- Gives the left side of a toy robot its tracked look. It doesn't turn, drive or carry the toy.
- Datum: x outward from the toy's middle, y rearward from the shoulders, z up from the floor.
- The chassis passes through it: a round-ended flank, y -53.5 to 53.8, z 12 to 55, out to x 41.6. The middle tub ends at x 21.5.
- The belly hangs below the flank from y -11.5 to 50.8, with a pin head out to x 42.4. A round skirt, radius 22.5 about x 0, y -24, reaches up to z 12.5.
- A clear window, 1.3 thick, lies at x 50.9 to 52.2, with the flank's outline less 0.1. It snaps to the chassis after this part is in place.
- A fender hides it above z 26; inside, that reaches y -56.7 to 57 and z 58.2. The track shows through a slot in its top, x 30 to 44, y -46 to 24, and through a notch at each end, up to z 37.3.
- The fender is lowered on last. Its screw post, 4.8 thick about x 24.5, y -6.5, comes down through the upper run to z 48.7.
- Stay at least 5 mm off the floor.
- Load: a child's grip. 200,000 a year.

This is trim that has to survive squeezing, so I choose polypropylene, which gives and comes back. It is injection moulded and drawn sideways. The 46 cleats, 1.1 mm high, then lie along the draw and need no slides, only 0.6 degrees of draft.

The band is about 1 mm thick and runs from x 21.8 to 52.2. Its cleats end 9 mm above the floor and 0.3 mm under the fender.

At the outer end a 1 mm lip turns inward. The window sits in a 1.4 mm deep seat against it, so snapping the window in traps the track without a screw. A small notch in that seat leaves room for the window's gate stub.

The inner part of the lower run is cut away for the belly and the pin head, out to x 42.6, with a shallow notch for the skirt. The upper run is cut back where the fender hides it: to x 28.5 beside the slot, which clears the screw post by 1.6 mm, and to x 41.6 before and behind the slot. The walls of these cuts lean 4 degrees, because the two mould halves shut on each other there.

CAD program (build123d, mm):

```python
"""Left track, drawn from the brief's origin, but with x rearward, y up and z outward."""

from math import atan2, copysign, cos, radians, sin, tan
from build123d import *

WALL = 1.3
THIN_WALL = 1
DRAFT = 1
LOW_DRAFT = 0.6
SHUT_OFF = 4  # draft of a notch or slot in which cavity and core shut on each other
PLAY = 0.2  # running clearance and end float
FIT = 0.1  # between mouldings that only locate each other
LEAD_IN = 0.3
RELIEF = 0.5  # height of raised panels and ridges
DIMPLE_DEPTH = 0.5
GATE_ROOM = 5
WINDOW_GATE_Y = -5
WIDEST_Z = 25.5
SIDE = [
    (-57.7, 7.5, 15), (58, 7.5, 17), (58.3, WIDEST_Z, 0), (57, 35.7, 20), (23.5, 59.5, 50), (-32, 59.5, 45),
    (-57.5, 46.5, 17), (-58, WIDEST_Z, 0),
]
FENDER_MID = 37
NOTCH_Z = 37.3
SLOT_W = 14
SLOT_Y = (-46, 24)
TRACK_IN, TRACK_OUT, TRACK_LIP = 21.8, 52.2, 1.4
TRACK_INSET, TRACK_BAND, CLEAT_H, CLEAT_W, CLEATS = 2.8, 0.9, 1.1, 3.4, 46
TRACK_CUT, TRACK_CUT_ANGLE = (46.5, 35.7), 57  # under the fender the rear run ends square, between two cleats
WINDOW_IN, WINDOW_INSET = TRACK_OUT - WALL, 4.6
SPONSON_X = 41.6
BELLY_Y = (-11.5, 50.8)
TURRET_Y = -24
SKIRT_R = 22.5
PIN_HEAD_H = 0.8


def slope(height, draft=DRAFT):
    return abs(height) * tan(radians(draft))


def polar(r, angle, centre=(0, 0)):
    return centre[0] + r * cos(radians(angle)), centre[1] + r * sin(radians(angle))


def upright(at, z, phase=0, down=False):
    return Pos(at[0], at[1], z) * Rot(0, 0, phase) * Rot(180 * down, 0, 0)


def oblong(x0, x1, y0, y1, r=0):
    return [(x0, y0, r), (x1, y0, r), (x1, y1, r), (x0, y1, r)]


def around(at, wide, high, r=0):
    return oblong(at[0] - wide / 2, at[0] + wide / 2, at[1] - high / 2, at[1] + high / 2, r)


def outline(corners, inset=0):
    """A polygon (u, v, radius), anticlockwise, with round corners, moved inward by inset."""
    points, ends = [Vector(u, v) for u, v, _ in corners], []
    for k, (point, (*_, radius)) in enumerate(zip(points, corners)):
        come, go = (point - points[k - 1]).normalized(), (points[(k + 1) % len(points)] - point).normalized()
        turn = atan2(come.cross(go).Z, come.dot(go))
        inward = Vector(-(come + go).Y, (come + go).X).normalized()
        point = point + inward * (inset / cos(turn / 2))
        way = 1 if turn > 0 else -1
        r = max(radius - way * inset, LEAD_IN) if radius else 0
        reach = r * abs(tan(turn / 2))
        ends.append((point - come * reach, point + inward * (way * r * (1 / cos(turn / 2) - 1)), point + go * reach))
    edges = []
    for arc, following in zip(ends, ends[1:] + ends[:1]):
        if (arc[0] - arc[2]).length > 1e-6:
            edges.append(Edge.make_three_point_arc(*arc))
        edges.append(Edge.make_line(arc[2], following[0]))
    return Face(Wire(edges))


def block(corners, root, tip, inset=0, edge=0, draft=DRAFT):
    """A drafted block that has the outline at the level root and narrows toward tip; inset gives the room inside it."""
    up = tip > root
    tip -= inset if up else -inset
    with BuildPart() as body:
        loft([Pos(0, 0, root) * outline(corners, inset), Pos(0, 0, tip) * outline(corners, inset + slope(tip - root, draft))], ruled=True)
        if edge and edge - inset > PLAY:
            fillet(body.edges().group_by(Axis.Z)[-1 if up else 0], edge - inset)
    return body.part


def prism(face, start, end, plane=Plane.XY):
    return plane * Solid.extrude(Pos(0, 0, start) * face, (0, 0, end - start))


def gate_room(at, turn, start, end):
    """A notch in a rebate that runs along y, or is turned; it takes the stub of the gate on the edge that lies there."""
    return upright(at, 0, turn) * prism(outline(around((0, 0), 2 * DIMPLE_DEPTH, GATE_ROOM, LEAD_IN)), start, end)


def cleated(taper):
    """The track's outline with its cleats, drawn in by taper."""
    guide = outline(SIDE, TRACK_INSET).outer_wire()
    corners = []
    for k in range(CLEATS):
        for along, rise in ((-0.5, 0), (-0.32, CLEAT_H), (0.32, CLEAT_H), (0.5, 0)):
            place = ((k + 0.5) / CLEATS + (along * CLEAT_W - copysign(taper / 2, along)) / guide.length) % 1
            way = guide.tangent_at(place)
            corners.append(guide.position_at(place) + Vector(way.Y, -way.X) * (rise + FIT - taper))
    return Face(Wire.make_polygon(corners))


def track_notches():
    """Room for the chassis' belly and its skirt, then three cuts in the upper run, where the fender hides it; the first of these clears the fender's screw post."""
    notches = [
        (oblong(BELLY_Y[0] - 3.3, BELLY_Y[1] + 1.7, 0, 22), SPONSON_X + PIN_HEAD_H + PLAY),  # its front lies between two cleats
        (around((TURRET_Y, 10), 14, 12), SKIRT_R + PLAY),
        (oblong(SLOT_Y[0] - 3, SLOT_Y[1] + 3, NOTCH_Z + 1, 70), FENDER_MID - SLOT_W / 2 - 1.5),
        (oblong(-70, SLOT_Y[0] - RELIEF, NOTCH_Z + 1, 70), SPONSON_X),
        ([(SLOT_Y[1] + 1, TRACK_CUT[1], 0), (*TRACK_CUT, 0), (*polar(40, TRACK_CUT_ANGLE, TRACK_CUT), 0), (SLOT_Y[1] + 1, 70, 0)], SPONSON_X),
    ]
    return [block(corners, TRACK_IN, end, draft=SHUT_OFF) for corners, end in notches]


def track_room(band, end):
    """The room inside a band of that thickness."""
    return block(SIDE, TRACK_IN, end + TRACK_INSET + band, TRACK_INSET + band, draft=LOW_DRAFT)


with BuildPart() as track:
    loft([Pos(0, 0, TRACK_IN) * cleated(0), Pos(0, 0, TRACK_OUT) * cleated(slope(TRACK_OUT - TRACK_IN, LOW_DRAFT))], ruled=True)
    add(track_room(TRACK_BAND, WINDOW_IN - FIT - THIN_WALL), mode=Mode.SUBTRACT)
    add(prism(outline(SIDE, WINDOW_INSET - FIT), WINDOW_IN - FIT, TRACK_OUT), mode=Mode.SUBTRACT)  # the window bears on a lip
    add(prism(outline(SIDE, WINDOW_INSET + TRACK_LIP), TRACK_IN, TRACK_OUT), mode=Mode.SUBTRACT)
    add(track_notches(), mode=Mode.SUBTRACT)
    add(gate_room((WINDOW_GATE_Y, max(z for _, z, _ in SIDE) - WINDOW_INSET + FIT), 90, WINDOW_IN - FIT, TRACK_OUT), mode=Mode.SUBTRACT)

result = track.part
```
